On a syringe pump, the barrel lies in a 90 degree V and something must press it down. The user lifts that part with a finger, swings it aside, lays the syringe in, then presses it back with about 20 N.

It is carried by an upright post, 5.95 mm thick, that slides and turns in the holder and is locked there. The post ends in a shoulder with a 4 mm spigot, and will be brazed on.

Measured from the post's axis and the floor of the holder's slot:
- the V's middle is 29.5 mm away, and its apex 6 mm below the floor;
- the slot is 12 mm wide and runs from the holder's side to the V; the holder's top is 8.5 mm above its floor.

Barrels are 8 to 32 mm outside, plastic or glass, so no sharp contact. Ethanol wipes. Quantity: 1,000 a year.

Handle, arm and pressing shoe can all be one strip of 1.5 mm stainless 420, laser-cut, rolled at the shoe and folded at the handle. It is hardened once the post is brazed in, then blackened.

The arm is 9.5 mm wide and drops into the 12 mm slot. Resting on the slot's floor, the shoe's underside is 1.6 mm up, low enough for a 6.3 mm barrel. A 20 N press bends the arm at the post's edge with 20 x 26.5 / 3.56, about 150 MPa.

The shoe is 22 mm long along the barrel, to hold it straight. It arches at a 12 mm radius, so barrels up to 24 mm touch its crown. Straight wings 1.8 mm long, sloped at 20 degrees, seat wider ones up to 34 mm on two lines instead of on edges.

The C-shaped handle is 20 mm high inside. With the arm on the slot's floor, the holder's top stands 7 mm above the arm, which leaves 13 mm for a fingertip; on an 8 mm barrel the clamp sits 2 mm higher and leaves 15 mm. Its bends have a 2.25 mm inner radius. The post's hole is 4.1 mm, a 0.05 mm gap all round for the braze.

The model, in CadQuery:

```python
"""Clamp. A C-shaped handle whose lower arm ends in an arched shoe; the origin lies on the post, under the arm."""

from math import cos, radians, sin
import cadquery as cq

SHEET_T = 1.5
BEND_R = 2.25
POST_X = -29.5
CLAMP_W = 9.5
CLAMP_BACK = 9
CLAMP_H = 23
CLAMP_GRIP = 21
SHOE_L, SHOE_R, SHOE_SLOPE, SHOE_WING = 22, 12, 20, 1.8
SPIGOT_D = 4


def on_arc(radius, angle):
    """Point on a circle about the origin, at an angle in degrees clockwise from the top."""
    return radius * sin(radians(angle)), radius * cos(radians(angle))


SHOE_RISE = BEND_R + SHEET_T / 2  # radius of the middle of the sheet where the shoe leaves the arm
SHOE_HALF = (SHOE_R + SHEET_T / 2) * sin(radians(SHOE_SLOPE)) + SHOE_WING * cos(radians(SHOE_SLOPE))
ARM_END = -POST_X - SHOE_HALF - SHOE_RISE * sin(radians(SHOE_SLOPE))

# C-shaped handle, with the inner bends rounded before the outer ones
grip_end = CLAMP_GRIP - CLAMP_BACK
inner_x = SHEET_T - CLAMP_BACK
inner_bends = cq.selectors.BoxSelector((inner_x - 0.1, -0.1, 0), (inner_x + 0.1, 0.1, CLAMP_H))
handle = (
    cq.Workplane("XZ")
    .polyline([
        (grip_end, CLAMP_H),
        (-CLAMP_BACK, CLAMP_H),
        (-CLAMP_BACK, 0),
        (ARM_END, 0),
        (ARM_END, SHEET_T),
        (inner_x, SHEET_T),
        (inner_x, CLAMP_H - SHEET_T),
        (grip_end, CLAMP_H - SHEET_T),
    ])
    .close()
    .extrude(CLAMP_W / 2, both=True)
    .edges(inner_bends).fillet(BEND_R)
    .edges("|Y and <X").fillet(BEND_R + SHEET_T)
)

# upward bend from the arm to the shoe, drawn about the centre of the bend
outer = BEND_R + SHEET_T
rise = (
    cq.Workplane("XZ", origin=(ARM_END, 0, outer))
    .moveTo(0, -outer)
    .threePointArc(on_arc(outer, 180 - SHOE_SLOPE / 2), on_arc(outer, 180 - SHOE_SLOPE))
    .lineTo(*on_arc(BEND_R, 180 - SHOE_SLOPE))
    .threePointArc(on_arc(BEND_R, 180 - SHOE_SLOPE / 2), (0, -BEND_R))
    .close()
    .extrude(CLAMP_W / 2, both=True)
)

# arched shoe with a straight wing on each side, drawn about the centre of the arch
wing_x = SHOE_WING * cos(radians(SHOE_SLOPE))
wing_z = SHOE_WING * sin(radians(SHOE_SLOPE))
arch_z = (
    SHEET_T / 2
    + SHOE_RISE * (1 - cos(radians(SHOE_SLOPE)))
    + wing_z
    - (SHOE_R + SHEET_T / 2) * cos(radians(SHOE_SLOPE))
)
top_x, top_z = on_arc(SHOE_R + SHEET_T, SHOE_SLOPE)
low_x, low_z = on_arc(SHOE_R, SHOE_SLOPE)
shoe = (
    cq.Workplane("XZ", origin=(-POST_X, 0, arch_z))
    .moveTo(-top_x - wing_x, top_z - wing_z)
    .lineTo(-top_x, top_z)
    .threePointArc((0, SHOE_R + SHEET_T), (top_x, top_z))
    .lineTo(top_x + wing_x, top_z - wing_z)
    .lineTo(low_x + wing_x, low_z - wing_z)
    .lineTo(low_x, low_z)
    .threePointArc((0, SHOE_R), (-low_x, low_z))
    .lineTo(-low_x - wing_x, low_z - wing_z)
    .close()
    .extrude(SHOE_L / 2, both=True)
)

spigot_hole = cq.Workplane("XY").circle(SPIGOT_D / 2 + 0.05).extrude(SHEET_T)

result = handle.union(rise).union(shoe).cut(spigot_hole)
```
